This plate joins a robot arm's swing reducer to the shoulder and holds the swing motor. Heights run from the reducer's mounting face; radii from the swing axis.

- Reducer: spigot 210 mm, 12 high; twelve M10 screws from the reducer's side on a 230 circle.
- Its input gear: 136 mm over the teeth, top at 34.
- Motor: face at 70, axis 90 off; pilot 110, four M8 on 145; pinion 52 over the teeth.
- Shoulder: face at 26, bore 340, twelve M10 threads on 368.
- A fixed cable tube, 45 outside, passes along the axis. Its seal is 62 x 8.
- A 25 mm stop pin is pressed in from the reducer's side at radius 152.
- The gears run in grease that must be renewable.
- The fixed base's rim ends 5 mm below the mounting face, at radii 173 to 186.
- A gauge sets the swing's zero: its 4 mm pin enters the rim radially at height 13, in line with the stop pin.
- Tilting moment 3 kN m at peak.
- Three-axis mills; 100 a year.

Reducer, motor and seal must share one body, or the gears' 90 mm centre distance wanders. Ductile iron, sand-cast and milled from its two sides, suits 100 a year and a three-axis mill. Only the gauge's hole in the rim takes a third clamping.

The plate is 26 thick at its rim, with a hub rising to the motor's face at 70. From below, a room 146 across and 40 deep clears the gear by 5 mm round and 6 above. A 58 bore clears the pinion by 3. The 30 mm of iron left over the room holds motor pilot, seal and M8 threads. Two M6 ports let grease in and out.

The shoulder's screws go up from below, their heads sunk 11 mm so that they clear the base's rim. Each takes 4 × 3,000/(12 × 0.368) = 2.7 kN from the peak moment. A 3 mm high spigot centres the shoulder.

The model, in CadQuery:

```python
"""Swing plate. The reducer's mounting face lies at z = 170; z runs toward the motor."""

import math
import cadquery as cq

CENTRE = [(0, 0)]


def ring(circle, count, start=0, at=(0, 0)):
    """Places on a bolt circle."""
    turns = [math.radians(start + 360 * k / count) for k in range(count)]
    return [(at[0] + circle / 2 * math.cos(t), at[1] + circle / 2 * math.sin(t)) for t in turns]


PITCH = {3: 0.5, 4: 0.7, 5: 0.8, 6: 1, 8: 1.25, 10: 1.5, 12: 1.75, 16: 2, 20: 2.5}
CLEAR = {3: 3.4, 4: 4.5, 5: 5.5, 6: 6.6, 8: 9, 10: 11, 12: 13.5, 16: 17.5, 20: 22}
STOCK = 3  # on the machined faces of castings
DRAFT = 2
BIG_SERVO = dict(flange=130, plate=12, length=205, pilot=110, step=6, circle=145, screw=8, shaft=22, out=55)
J1_GEAR = dict(hub=170, hub_circle=130, body=210, flange=250, circle=230, seat=70, top=82, input=84, in_circle=74, bore=48)
GAUGE_PIN = 4  # each joint has a reamed hole on both its sides; a two-pin gauge enters them at its zero
STOP_R = 152
STOP_D = 25
SWING_TOOLING = ring(290, 4, 45)  # holes that hold the castings on the mill
SWING_D, SWING_Z, SWING_TOP, SWING_PILOT = 412, 170, 196, 340
SWING_SPIGOT = SWING_PILOT - 0.3  # the screws carry the load; calibration takes up the play
J1_MOTOR_AT, J1_MOTOR_Z = (0, -90), 240
J1_CASE_BOLTS = ring(J1_GEAR["circle"], 12, 15)
SHOULDER_BOLTS = ring(368, 12, 15)
SWING_ROOM, SWING_ROOM_Z = 146, 210
GREASE_ATS = [(-45, 35), (45, 35)]  # outlet and inlet


def bore(d, start, end, spots=CENTRE):
    return cq.Workplane(origin=(0, 0, start)).pushPoints(spots).circle(d / 2).extrude(end - start)


def tapped(size, face, end, spots):
    """Blind threads from the face to the end, drilled three pitches deeper."""
    drilled = bore(size - PITCH[size], face, end + math.copysign(3 * PITCH[size], end - face), spots)
    return drilled.union(bore(size, face, end, spots))


def lead_in(d, face, end, at=(0, 0), size=0.8):
    """A seat from the face to the end, with a chamfer at its mouth."""
    mouth = cq.Solid.makeCone(
        d / 2 + size, d / 2 - size, 2 * size,
        cq.Vector(at[0], at[1], face), cq.Vector(0, 0, math.copysign(1, end - face)),
    )
    return bore(d, face, end, [at]).union(cq.Workplane(obj=mouth))


def servo_bolts(servo, at=(0, 0)):
    return ring(servo["circle"], 4, 45, at)


# the casting, with a drafted pad under the motor
blank = (
    cq.Workplane("XZ")
    .polyline([
        (0, SWING_Z - STOCK),
        (SWING_D / 2, SWING_Z - STOCK),
        ((SWING_D - 3) / 2, SWING_TOP + STOCK),
        (170 / 2, SWING_TOP + STOCK),
        (165 / 2, J1_MOTOR_Z + STOCK),
        (0, J1_MOTOR_Z + STOCK),
    ])
    .close()
    .revolve(360, (0, 0, 0), (0, 1, 0))
    .edges(cq.selectors.RadiusNthSelector(1))
    .fillet(6)
)
pad = (
    cq.Workplane(origin=(*J1_MOTOR_AT, SWING_TOP))
    .placeSketch(cq.Sketch().rect(136, 136).vertices().fillet(24))
    .extrude(J1_MOTOR_Z + STOCK - SWING_TOP, taper=DRAFT)
)

# faced to its finished height
plate = blank.union(pad).intersect(bore(SWING_D + 20, SWING_Z, J1_MOTOR_Z))

plate = plate.cut(bore(CLEAR[6], SWING_Z, J1_MOTOR_Z, SWING_TOOLING))
tooling_seat = (
    cq.Workplane("XZ")
    .polyline([(0, SWING_Z - STOCK), (7, SWING_Z - STOCK), (7, SWING_Z + 5), (0, SWING_Z + 9.2)])
    .close()
    .revolve(360, (0, 0, 0), (0, 1, 0))
)
for at in SWING_TOOLING:
    plate = plate.cut(tooling_seat.translate((*at, 0)))

shoulder = (
    cq.Workplane(origin=(0, 0, SWING_TOP))
    .circle((SWING_D + 2) / 2)
    .circle(SWING_SPIGOT / 2)
    .extrude(4)
)

plate = (
    plate.cut(shoulder)
    .cut(lead_in(J1_GEAR["body"], SWING_Z, SWING_Z + 13))
    .cut(bore(SWING_ROOM, SWING_Z, SWING_ROOM_Z))
    .cut(lead_in(62, SWING_ROOM_Z, SWING_ROOM_Z + 8))  # lip seal 45 x 62 x 8
    .cut(bore(48, SWING_ROOM_Z, J1_MOTOR_Z))
    .cut(bore(58, SWING_Z, J1_MOTOR_Z, [J1_MOTOR_AT]))
    .cut(lead_in(BIG_SERVO["pilot"], J1_MOTOR_Z, J1_MOTOR_Z - 7, J1_MOTOR_AT))
    .cut(tapped(8, J1_MOTOR_Z, J1_MOTOR_Z - 16, servo_bolts(BIG_SERVO, J1_MOTOR_AT)))
    .cut(tapped(10, SWING_Z, SWING_Z + 18, J1_CASE_BOLTS))
    .cut(lead_in(STOP_D, SWING_Z, SWING_TOP + STOCK, (STOP_R, 0)))
    .cut(bore(CLEAR[10], SWING_Z, SWING_TOP, SHOULDER_BOLTS))
    .cut(bore(17.5, SWING_Z, SWING_Z + 11, SHOULDER_BOLTS))
    .cut(bore(6 - PITCH[6], SWING_ROOM_Z, J1_MOTOR_Z, GREASE_ATS))
    .cut(bore(6, J1_MOTOR_Z - 10, J1_MOTOR_Z, GREASE_ATS))
)

# gauge hole in the rim
swing_zero = cq.Workplane("YZ", origin=(198, 0, 183)).circle(GAUGE_PIN / 2).extrude(207 - 198)

result = plate.cut(swing_zero)
```
